- Two legs of a stainless water pipe run down the side of a pump's base. This part must keep pushes on their fittings from working the pipe loose above.
- Datum: the middle of two M5 threads in the base, side by side, 11 mm apart. The base there is a cylinder of Ø200.
- Legs: Ø8 × 1.5, vertical up to 7 mm above the datum, where their bends begin, 17.9 mm to each side, with axes 13.1 mm out from the cylinder's foremost line.
- Hose fittings: axis 45 mm below the datum, mouth 35 mm outside the leg. Load: 100 N sideways as a hose is pushed on.
- The base steps outward 17 mm above the datum.
- Cold water, damp air; 400 pumps a year, one in each.

A sideways push bends the leg and also twists it, because the hose enters 35 mm outside. I therefore tie both legs to the base low down, with a block of stainless steel 304 that is brazed to them; pipe and block are the same steel.

The block is milled, 48 mm wide and 12 mm high, with a hollow back that fits the Ø200 cylinder. Half-round seats of radius 4.05 leave a brazing gap of 0.05 mm. They are open outward, so the block slides onto the finished pipe from the pump's side.

Its lower face is 39 mm above the fittings. There 100 N makes 3.9 N m of bending and 3.5 N m of twist, together 116 MPa in the pipe, against a yield of about 205.

Between the legs a notch 22 mm wide leaves a web 6 mm thick and takes both screw heads, which span 19.5 mm.

The part in build123d (millimetres):

```python
"""Pipe saddle. Brazed to both legs, it leads a push on the water fittings into the base.

The origin is on the axis of the base's cylinder, level with the saddle's lower face; x points outward, z up.
The brief's datum, between the two threads, is at (100, 0, 6).
"""

from math import cos, hypot, radians, sin
from build123d import *

METRIC = {3: (0.5, 5.5, 2.5, 3.4), 4: (0.7, 7, 3, 4.5), 5: (0.8, 8.5, 4, 5.5), 6: (1, 10, 5, 6.6), 8: (1.25, 13, 6, 9)}
slip = 0.05
base_r = 100
pipe_d = 8
loop_r = 111
pipe_bend = 16
pipe_straight = 12
leg_angles = (296, 314)
leg_r = hypot(loop_r, pipe_bend + pipe_straight)
saddle_h = 12
saddle_w = 48
saddle_web_x = 106
saddle_notch_w = 22
saddle_screw_y = 5.5


def polar(r, angle, z=0):
    return (r * cos(radians(angle)), r * sin(radians(angle)), z)


leg_x, leg_y, _ = polar(leg_r, (leg_angles[1] - leg_angles[0]) / 2)

with BuildPart() as saddle:
    with BuildSketch():
        Rectangle(leg_x, saddle_w, align=(Align.MIN, Align.CENTER))
        Circle(base_r, mode=Mode.SUBTRACT)
        with Locations((leg_x, 0)):
            Rectangle(2 * (leg_x - saddle_web_x), saddle_notch_w, mode=Mode.SUBTRACT)
            with GridLocations(0, 2 * leg_y, 1, 2):
                Circle(pipe_d / 2 + slip, mode=Mode.SUBTRACT)
    extrude(amount=saddle_h)
    with Locations(Plane.YZ.offset(saddle_web_x)), Locations((0, saddle_h / 2)), GridLocations(2 * saddle_screw_y, 0, 2, 1):
        Hole(METRIC[5][3] / 2)

result = saddle.part
```
